- Job: takes the motor's drive to the main rotor mast of a 289 g RC helicopter, and drives the tail shaft as well.
- Datum: the point where the tail shaft's horizontal axis crosses the vertical mast axis; heights from there.
- Mast: 3 mm steel, cross-drilled 1 mm at -13.8 mm for a pin 6 mm long.
- Motor pinion: brass, 10 teeth, module 0.4, 20 degrees, shifted +0.4, axis 38 mm from the mast, teeth from -12.5 to -7.5 mm. Reduction 18:1.
- Tail pinion: nylon, 10 bevel teeth, module 0.6, 25 degrees stub, 12 to 15 mm from the mast. It must turn five times as fast as the mast.
- Above: a 0.3 mm shim under the lower mast race, its underside at -2.3 mm. Lift of 3.7 N pushes the gear against it.
- Room: radius 38 mm; nothing above -6 mm beyond radius 17 mm; down to -20 mm inside radius 25 mm, and to -12 mm beyond it.
- Loads: 0.11 N m to the mast, 4 N at the motor pinion, 1,600 rpm, no lubrication.
- 4,000 a year.

Two gears on one mast are best made as one piece, so the tail drive needs no joint of its own. The ratios give 180 spur teeth and a ring of 50 bevel teeth. I mould it in acetal, which runs dry against brass and nylon.

The spur rim is 3 mm wide, inside the pinion's 5 mm, so height errors don't matter. At 4 N its teeth see under 10 MPa. Eight spokes, 3 x 2 mm, join it to a disc that carries the bevel ring on a 3 mm wall.

The hub runs on 4.5 mm below the spokes to hold the cross pin, which presses on the acetal with about 16 MPa at 0.11 N m. At the top it narrows to 4.2 mm, so it pushes on the race's inner ring through the shim.

The gear is fed through the hub. Side cores form the pin's hole. The bore is moulded small, then drilled to 3.05 mm in a jig that centres on the teeth, so they run true.

The part in FreeCAD (millimetres):

```python
"""Main gear. The origin is the apex of the bevel ring, on the boom's axis."""

import FreeCAD as App
import Part
from FreeCAD import Vector
from math import acos, atan2, cos, pi, radians, sin, tan

SLIP = 0.05
TOWER_Z0 = 78
BOOM_Z = 80
MODULE = 0.4
GEAR_TEETH = 180
SHIFT = 0.4
BACKLASH = 0.08
GEAR_Z, GEAR_W, GEAR_HUB_Z, GEAR_PIN_Z, SPOKES = 68.5, 3, 64, 66.2, 8
BEVEL_MODULE, CROWN_TEETH, BEVEL_TEETH, CROWN_R = 0.6, 50, 10, (12, 15)
AZIMUTH = 15
MAST_D = 3
PIN_D = 1
SHIM = 0.3  # under the lower mast race; it sets the bevel ring's mesh


def turned(*profile):
    """A solid of revolution about z through points (radius, z)."""
    points = [Vector(r, 0, z) for r, z in profile]
    face = Part.Face(Part.makePolygon(points + points[:1]))
    return face.revolve(Vector(0, 0, 0), Vector(0, 0, 1), 360)


def polar(r, angle, z=0):
    return Vector(r * cos(angle), r * sin(angle), z)


def spline(points):
    curve = Part.BSplineCurve()
    curve.interpolate(points)
    return curve.toShape()


def line(start, end):
    return Part.LineSegment(start, end).toShape()


def half_tooth(r, pitch_r, thickness, pressure):
    """Half the angle that an involute tooth spans at radius r."""
    roll = acos(min(1, pitch_r * cos(pressure) / r))
    return thickness / 2 / pitch_r + tan(pressure) - pressure - tan(roll) + roll


def toothed(teeth, flank, z=0):
    """A gear's outline from one flank's points (radius, half angle), root first; a tooth lies on +x."""
    edges, step = [], 2 * pi / teeth
    for k in range(teeth):
        up, down = ([polar(r, k * step + side * a, z) for r, a in flank] for side in (-1, 1))
        edges += [spline(up), line(up[-1], down[-1]), spline(down[::-1]),
                  line(down[0], polar(flank[0][0], (k + 1) * step - flank[0][1], z))]
    return Part.Wire(edges)


def spur_outline(teeth, shift, backlash=0, z=0):
    r, pressure = MODULE * teeth / 2, radians(20)
    thickness = MODULE * (pi / 2 + 2 * shift * tan(pressure)) - backlash
    radii = [r + MODULE * (shift + h) for h in (-1.25, -0.7, -0.1, 0.45, 1)]
    return toothed(teeth, [(q, half_tooth(q, r, thickness, pressure)) for q in radii], z)


def bevel_cone(teeth, mate, near, far):
    """Stub bevel teeth of 25 degrees that run toward an apex at the origin, between two depths below it."""
    cone, r = atan2(teeth, mate), BEVEL_MODULE * teeth / 2
    back_r, heights = r / cos(cone), [BEVEL_MODULE * h for h in (-1.1, -0.6, -0.1, 0.35, 0.8)]
    flank = [((r + h * cos(cone)) / (r / tan(cone) - h * sin(cone)),
              half_tooth(back_r + h, back_r, BEVEL_MODULE * pi / 2 - BACKLASH, radians(25)) / cos(cone)) for h in heights]
    outlines = [toothed(teeth, [(slope * depth, a) for slope, a in flank], -depth) for depth in (near, far)]
    return Part.makeLoft(outlines, True, True)


drilled = True

low, foot, top, web = GEAR_Z - BOOM_Z, GEAR_HUB_Z - BOOM_Z, TOWER_Z0 - SHIM - BOOM_Z, 2
inner, outer, rim = *CROWN_R, MODULE * GEAR_TEETH / 2 - 3

ring = bevel_cone(CROWN_TEETH, BEVEL_TEETH, 1.5, 4).common(
    turned((inner, -4), (outer, -4), (outer, -1), (inner, -1))
)

spoke = Part.makeBox(rim - inner, 3, web, Vector(inner + 1, -1.5, low))
spokes = [spoke.rotated(Vector(0, 0, 0), Vector(0, 0, 1), k * 360 / SPOKES - AZIMUTH) for k in range(SPOKES)]
hub = turned((0, foot), (3.2, foot), (3.3, low), (outer + 0.3, low), (outer, -4), (inner, -4),
             (inner - 0.2, low + web), (3.2, low + web), (3, top - 0.5), (2.1, top - 0.5), (2.1, top), (0, top))

if drilled:
    bore = Part.makeCylinder((MAST_D + SLIP) / 2, -foot, Vector(0, 0, foot))
else:
    bore = Part.makeCone((MAST_D - 0.7) / 2, (MAST_D - 0.35) / 2, top - foot, Vector(0, 0, foot))  # as cored
pin = Part.makeCylinder(PIN_D / 2, 8, Vector(-4, 0, GEAR_PIN_Z - BOOM_Z), Vector(1, 0, 0))

gear = Part.Face(spur_outline(GEAR_TEETH, -SHIFT, BACKLASH, low)).extrude(Vector(0, 0, GEAR_W))
gear = gear.cut(Part.makeCylinder(rim, -foot, Vector(0, 0, foot)))
gear = gear.multiFuse(spokes + [hub, ring])
gear = gear.cut(pin).cut(bore).removeSplitter()

result = gear
Part.show(result)
```
